The beam of a bench gripper ends at a camera stand, and this part lets one screw fasten it there. It stands upright on the beam, flush with the beam's end, between the screw's head and the stand's face.

- Datum: the beam's top, on its centreline. The stand's 1/4-20 socket (6.35 mm) is 7 mm up and 12.5 mm deep.
- The screw is 19.05 mm long under its head, on a washer 12 mm across and 1.6 mm thick. It is tightened to 1 N m.
- The beam is clear acrylic, 32 mm wide and 6 mm thick. Its end has an open notch 12.3 mm wide and 6.5 mm deep to locate this part, which is then cemented.
- The hanging gripper pulls on the screw with 16 N.
- Room above the beam: 20 mm.
- Quantity: 10 a year.

Screw and socket bound the thickness: 19.05 − 1.6 − 12.5 = 4.95 mm, or the screw bottoms before it clamps. A 6 mm sheet leaves 11.45 mm of screw in the socket and 1 mm spare. Acrylic, like the beam, takes the same two-part acrylic cement, and the outline is laser-cut. The cut plate is annealed before it is cemented, or the cement crazes its stressed edges.

Clamping loads it far more than the gripper does. At 1 N m the screw pulls with about 1 / (0.2 × 0.00635) = 790 N. Under the washer, round a 6.8 mm hole, that is 790 / 77 mm² = 10 MPa, which acrylic bears.

The plate is 14 mm high, so the drilled hole sits in its middle with 3.6 mm of sheet above and below, and the washer clears the beam by 1 mm. It is 25 mm wide, for a long cemented foot. A tab 12 mm wide and 5.5 mm long drops into the notch and holds the plate in place while the cement cures. The upper corners are rounded to 1.5 mm.

CAD program (CadQuery, mm):

```python
"""End plate."""

import cadquery as cq

SHEET = 6  # palm, beam, rib and end plate are cut from one cast acrylic sheet
CORNER_R = 1.5
TAB_L = 12  # tabs set rib and end plate on the beam while the cement cures
SHEET_PLAY = 0.5  # across the sheet, whose thickness varies by 8%
END_W, END_H = 25, 14
CAMERA_HOLE_D = 6.8


# y = 0 is the edge that stands on the beam.
plate = (
    cq.Workplane("XY")
    .rect(END_W, END_H)
    .extrude(SHEET)
    .edges("|Z and >Y")
    .fillet(CORNER_R)
    .translate((0, END_H / 2, 0))
)

tab = (
    cq.Workplane("XY")
    .center(0, -(SHEET - SHEET_PLAY) / 2)
    .rect(TAB_L, SHEET - SHEET_PLAY)
    .extrude(SHEET)
)

camera_hole = (
    cq.Workplane("XY")
    .center(0, END_H / 2)
    .circle(CAMERA_HOLE_D / 2)
    .extrude(SHEET)
)

result = plate.union(tab).cut(camera_hole)
```
